At a small walking robot's hip, one piece joins two servo cases and carries a pivot. Take the crossing of the roll and pitch axes as datum. The pitch servo is 26 mm square in plan, centred there, and reaches 22 mm down; its side faces have screw holes 10.5 mm ahead and behind, 19.5 mm down. The roll servo's front face is 21.2 mm behind, with holes 10.5 mm to each side, 1.5 mm up and 19.5 mm down. Its 10 mm horn hub and the torso's rear arm, 15 to 19.2 mm behind, are already fitted when this piece goes on from below. A 6 mm pivot pin with a 9 mm hexagon head, 0.8 mm thick, points forward on the roll axis. The torso's front arm and the thigh arms move in planes 15 mm from the datum, the thigh arms' 10 mm hubs reaching in to 13.3 mm. Leads cross behind the pitch servo. Either servo can give 1.1 N m; four pieces a year.

Two servos at right angles, with arms moving close by on all four sides, call for a thin tray. I sinter it in PA12, which forms the walls, windows and seats in one piece without a mould. The pivot's seat stands upright in the build so that it comes out true.

The side and front walls are 1.6 mm thick and end 14.7 mm from the axes, 0.3 mm inside the moving arms. Beside the thigh arms' hubs the sides stop 11 mm below the axis. Screw heads sink into the walls for the same reason.

The rear wall has an 11 mm slot, open at the top, so the frame slides up round the horn's hub. Its four screws share the roll torque at 14.8 mm from their centre, 19 N each.

At the front, a hexagonal recess 0.8 mm deep keys the pivot's head, and the pitch servo then shuts it in. A 5.2 × 12 mm window in each side passes the leads.

The model, in FreeCAD:

```python
"""Cross frame. Holds the pitch servo at the origin and the roll servo behind it, and carries the front roll pivot."""

import math

import FreeCAD as App
import Part
from FreeCAD import Vector

SERVO_HALF = 13
SERVO_TAIL = 22
SERVO_HOLE_PITCH, SERVO_HOLE_INSET = 21, 2.5
SERVO_HOLE_TAIL = SERVO_TAIL - SERVO_HOLE_INSET
SERVO_HOLE_NOSE = SERVO_HOLE_TAIL - SERVO_HOLE_PITCH
IDLER_D = 6
CLEAR_D = 2.3
HEAD_SEAT_D = 4.2
PILOT_PLAY, LEAD_IN = 0.2, 0.4  # of printed seats
YOKE_HALF = 15
ARM_BOSS_THICK = 4.2
ARM_HUB_D = 10
CHEEK_THICK = 1.7
CHEEK_SEAT = 0.9
ROLL_SERVO_Y = 2 * YOKE_HALF + ARM_BOSS_THICK
CROSS_FLOOR, CROSS_LIP, CROSS_TOP, CROSS_POST_R, CROSS_PLAY = 2, 6, 4.5, 7, 0.1
CROSS_ARCH, CROSS_SIDE_LOW, CROSS_SIDE_HIGH = 16, (3, -11), (9, -3)  # between the floor bars; y and z of the side wall's step
CROSS_WINDOW = (16.4, -12, 5.2, 12)  # y, z, width, height
PIVOT_FLATS = 9
PIVOT_HEAD = 0.8


def prism(points, direction):
    """The closed polygon through the points, extruded."""
    return Part.Face(Part.makePolygon(points + points[:1])).extrude(direction)


inner, outer = SERVO_HALF + CROSS_PLAY, SERVO_HALF + CHEEK_THICK
seat, bottom, wall = -SERVO_TAIL, -SERVO_TAIL - CROSS_FLOOR, ROLL_SERVO_Y - SERVO_HALF
half, arch = SERVO_HOLE_PITCH / 2, CROSS_ARCH / 2 - 1

# side walls and the two floor bars
profile = [
    (-outer, bottom), (-arch, bottom), (CROSS_FLOOR - arch, seat), (arch - CROSS_FLOOR, seat), (arch, bottom), (wall + CROSS_LIP, bottom), (wall + CROSS_LIP, seat),
    (wall, seat), (wall, CROSS_SIDE_HIGH[1]), CROSS_SIDE_HIGH, CROSS_SIDE_LOW, (-outer, CROSS_SIDE_LOW[1])]
frame = prism([Vector(-outer, y, z) for y, z in profile], Vector(2 * outer, 0, 0))
frame = frame.makeFillet(2, [e for e in frame.Edges if e.BoundBox.XLength > outer and e.CenterOfMass.y < SERVO_HALF])

# for the leads
y, z, width, height = CROSS_WINDOW
window = Part.makeBox(2 * outer, width, height, Vector(-outer, y - width / 2, z - height / 2))
window = window.makeFillet(1.5, [e for e in window.Edges if e.BoundBox.XLength > outer])
frame = frame.cut(window)

frame = frame.cut(Part.makeBox(2 * inner, 2 * wall, SERVO_TAIL, Vector(-inner, -wall, seat)))
frame = frame.cut(Part.makeBox(2 * inner, CROSS_ARCH, 2 * CROSS_FLOOR, Vector(-inner, -CROSS_ARCH / 2, seat - CROSS_FLOOR)))

# lead-in for the pitch servo
top, low = CROSS_SIDE_HIGH[1], CROSS_SIDE_HIGH[1] - 2 * LEAD_IN
wide = inner + LEAD_IN
narrow = wide - 2 * LEAD_IN / math.tan(math.radians(60))
lead_in = [(-wide, top), (wide, top), (narrow, low), (-narrow, low)]
frame = frame.cut(prism([Vector(x, -SERVO_HALF, z) for x, z in lead_in], Vector(0, 2 * SERVO_HALF, 0)))

rear_y = wall - CHEEK_THICK
rear = Part.makeBox(2 * outer, CHEEK_THICK, CROSS_TOP - seat, Vector(-outer, rear_y, seat))
rear = rear.makeFillet(3, [e for e in rear.Edges if e.BoundBox.XLength < 1 and e.CenterOfMass.z > CROSS_TOP - 1])
slot_r = (ARM_HUB_D + 1) / 2
rear = rear.cut(Part.makeCylinder(slot_r, CHEEK_THICK, Vector(0, rear_y, 0), Vector(0, 1, 0)))
rear = rear.cut(Part.makeBox(2 * slot_r, CHEEK_THICK, ARM_HUB_D, Vector(-slot_r, rear_y, 0)))
frame = frame.fuse(rear).removeSplitter()

arc = Part.Arc(Vector(CROSS_POST_R, -inner, 0), Vector(0, -inner, CROSS_POST_R), Vector(-CROSS_POST_R, -inner, 0)).toShape()
foot = Part.makePolygon([
    Vector(-CROSS_POST_R, -inner, 0), Vector(-8, -inner, bottom + 1), Vector(8, -inner, bottom + 1), Vector(CROSS_POST_R, -inner, 0)])
post = Part.Face(Part.Wire([arc] + foot.Edges)).extrude(Vector(0, inner - outer, 0))
frame = frame.fuse(post).removeSplitter()

# keys the pivot's head, which the pitch servo shuts in
corner_r = (PIVOT_FLATS + PILOT_PLAY) / 2 / math.cos(math.radians(30))
corners = [math.radians(60 * i) for i in range(6)]
frame = frame.cut(prism([Vector(corner_r * math.cos(a), -inner, corner_r * math.sin(a)) for a in corners], Vector(0, -PIVOT_HEAD, 0)))
frame = frame.cut(Part.makeCylinder((IDLER_D + PILOT_PLAY) / 2, CHEEK_THICK, Vector(0, -outer, 0), Vector(0, 1, 0)))

seats = [(Vector(hand * outer, y, -SERVO_HOLE_TAIL), Vector(-hand, 0, 0)) for hand in (1, -1) for y in (-half, half)]
seats += [(Vector(x, rear_y, -z), Vector(0, 1, 0)) for x in (-half, half) for z in (SERVO_HOLE_TAIL, SERVO_HOLE_NOSE)]
for point, direction in seats:
    frame = frame.cut(Part.makeCylinder(CLEAR_D / 2, CHEEK_THICK, point, direction))
    frame = frame.cut(Part.makeCylinder(HEAD_SEAT_D / 2, CHEEK_THICK - CHEEK_SEAT, point, direction))

result = frame.removeSplitter()
Part.show(result)
```
